We need the case of a worm drive that bends one finger of a prosthetic hand. Origin on the finger's axle, x toward the fingertip, y along the axle, z toward the palm.

- Wheel: 13.5 diameter, 4.8 wide, centred.
- Two axle bushes: pressed into 14 mm bores, flanges seated at y = ±5.3.
- Worm: 8.2 diameter, axis at z = −9.5. Its front bush, 5.5 diameter, fills x = 3.3 to 5.3.
- Motor tube: M9 × 0.5, screwed in from behind; its 12 mm shoulder stops at x = −11.5.
- Link: 2.5 thick, in the middle plane, on a pressed 2 mm pin 9.7 from the axle, 15° above x.
- The finger's fork is 12 between cheeks. It clears 9.4 round the axle and 2.3 round the pin.

The worm pushes back with up to 500 N when the overload clutch slips. Greased inside, damp outside. 200 a year.

The worm's bores must share one axis, square to the axle's and 9.5 mm from it. Milling from solid 6061-T6 holds that, in three set-ups. All worm bores step down from the back, so one clamping makes thread, worm room and bush seat. Clear anodising protects against damp.

The body is 10.6 mm wide, as the bush flanges ask. That leaves 1.05 mm of wall beside the 8.5 mm worm room and 0.8 mm beside the thread. The lower corners are rounded to 5 mm and follow the worm room.

A lug of 2 mm radius carries the link's pin and stays inside the fork's clearance. The link swings in a 2.8 mm slot. Its floor is two flats 7.6 mm from the axle, which leave 0.6 mm over the wheel room and keep the grease in.

The part in FreeCAD (millimetres):

```python
"""Knuckle housing."""

import math
import FreeCAD as App
import Part
from FreeCAD import Vector

X = Vector(1, 0, 0)
Y = Vector(0, 1, 0)
THROUGH = 100
LEAD_IN = 0.3
PRESS = 0.02
MODULE = 0.6
TEETH = 20
WORM_PITCH_D = 7
CENTRES = (MODULE * TEETH + WORM_PITCH_D) / 2
WORM_BUSH_D = 5.5
WORM_BUSH_L = 2
NOSE_X = 3.3
HOUSING_W, HOUSING_R, HOUSING_BACK, HOUSING_SHOULDER, CROWN_BEVEL = 10.6, 9, 11.5, -2.2, 0.5
HUMP, HUMP_FRONT, HUMP_R, HUMP_ROUND = 14.8, 7.2, 4.5, 5
WHEEL_ROOM_D, REAM_RELIEF = 14, 0.5
TUBE_THREAD, TUBE_PITCH, TAP_DEPTH = 9, 0.5, 4.4
ANCHOR_R, ANCHOR_ANGLE, LUG_R = 9.7, 15, 2  # link pin in the knuckle
LINK_PIN_D = 2
LINK_SLOT = 2.8
SLOT_FLOOR, SLOT_ANGLES = 7.6, (15, 39)


def polar(radius, angle):
    return Vector(radius * math.cos(math.radians(angle)), 0, radius * math.sin(math.radians(angle)))


def belt(*circles):
    """The face inside a belt laid anticlockwise round circles (x, z, radius)."""
    following = circles[1:] + circles[:1]
    runs = []
    for (x0, z0, r0), (x1, z1, r1) in zip(circles, following):
        out = math.degrees(math.atan2(z1 - z0, x1 - x0) - math.acos((r0 - r1) / math.hypot(x1 - x0, z1 - z0)))
        runs.append((Vector(x0, 0, z0) + polar(r0, out), Vector(x1, 0, z1) + polar(r1, out)))
    rim = []
    for (a, b), (c, _), (x, z, radius) in zip(runs, runs[1:] + runs[:1], following):
        rim.append(Part.LineSegment(a, b).toShape())
        if radius:
            centre = Vector(x, 0, z)
            middle = centre + ((b - centre) + (c - centre)).normalize() * radius
            rim.append(Part.Arc(b, middle, c).toShape())
    return Part.Face(Part.Wire(rim))


def polygon(points):
    return Part.Face(Part.makePolygon(points + points[:1]))


def slab(face, width):
    """A face in the XZ plane, thickened evenly to both sides."""
    return face.translated(Y * (-width / 2)).extrude(Y * width)


def rod(d, at, along, length):
    return Part.makeCylinder(d / 2, length, at, along)


def lead_in(d, at, out):
    """The chamfer at the mouth of a bore."""
    return Part.makeCone(d / 2 + LEAD_IN, d / 2 - LEAD_IN, 2 * LEAD_IN, at, out * -1)


ANCHOR = polar(ANCHOR_R, ANCHOR_ANGLE)


def housing_outline():
    return belt((-HOUSING_BACK, -HUMP, 0), (HUMP_FRONT - HUMP_R, HUMP_R - HUMP, HUMP_R),
                (ANCHOR.x, ANCHOR.z, LUG_R), (0, 0, HOUSING_R), (-HOUSING_BACK, HOUSING_SHOULDER, 0))


def crown_bevel(y):
    """The bevel along the top of a knuckle: a line from beyond its lug, an arc about the axle, and a line to beyond its shoulder."""
    top = max(housing_outline().Edges, key=lambda e: e.CenterOfMass.z)
    a, b = sorted((v.Point for v in top.Vertexes), key=lambda p: -p.x)
    profiles = []
    for p in (a, b):
        at, out, across = p + Y * y, p * (CROWN_BEVEL / HOUSING_R), Y * CROWN_BEVEL
        profiles.append(polygon([at + across, at + out, at - across, at - out]))
    return [profiles[0].extrude(a.cross(Y) * (-10 / HOUSING_R)),
            profiles[0].revolve(Vector(0, 0, 0), Vector(0, -1, 0), math.degrees(a.getAngle(b))),
            profiles[1].extrude(b.cross(Y) * (10 / HOUSING_R))]


def link_slot_floor(floor=SLOT_FLOOR, reach=12):
    """Two flats in front of the wheel, between which the link swings."""
    low, high = SLOT_ANGLES
    ridge = polar(floor / math.cos(math.radians(high - low) / 2), (low + high) / 2)
    return [ridge + polar(reach, low - 90), ridge, ridge + polar(reach, high + 90)]


WORM_ROOM_D, NOSE_END = TUBE_THREAD - TUBE_PITCH, NOSE_X + WORM_BUSH_L
WORM_BORES = {"thread": (TUBE_THREAD, TAP_DEPTH), "worm": (WORM_ROOM_D, HOUSING_BACK + NOSE_X + 0.1), "nose": (WORM_BUSH_D, HOUSING_BACK + NOSE_END),
              "relief": (WORM_BUSH_D - 0.5, HOUSING_BACK + NOSE_END + REAM_RELIEF)}  # diameter, depth from the back

back = Vector(-HOUSING_BACK, 0, -CENTRES)

section = Part.makeBox(2 * THROUGH, HOUSING_W, 3 * HUMP, Vector(-THROUGH, -HOUSING_W / 2, -HUMP))
section = section.makeFillet(HUMP_ROUND, [e for e in section.Edges if e.Length > THROUGH])
piece = slab(housing_outline(), 2 * HOUSING_W).common(section).removeSplitter()

piece = piece.cut(rod(WHEEL_ROOM_D, Y * -HOUSING_W, Y, 2 * HOUSING_W))
piece = piece.cut(rod(LINK_PIN_D - PRESS, ANCHOR - Y * HOUSING_W, Y, 2 * HOUSING_W))
for out in (Y, Y * -1):
    piece = piece.cut(lead_in(WHEEL_ROOM_D, out * (HOUSING_W / 2), out))
for d, depth in WORM_BORES.values():
    piece = piece.cut(rod(d, back, X, depth))

link_slot = polygon(link_slot_floor() + [Vector(2 * HUMP, 0, HUMP), Vector(2 * HUMP, 0, -HUMP)])
piece = piece.cut(slab(link_slot, LINK_SLOT))
for side in (1, -1):
    for bevel in crown_bevel(side * HOUSING_W / 2):
        piece = piece.cut(bevel)

result = piece.removeSplitter()
Part.show(result)
```
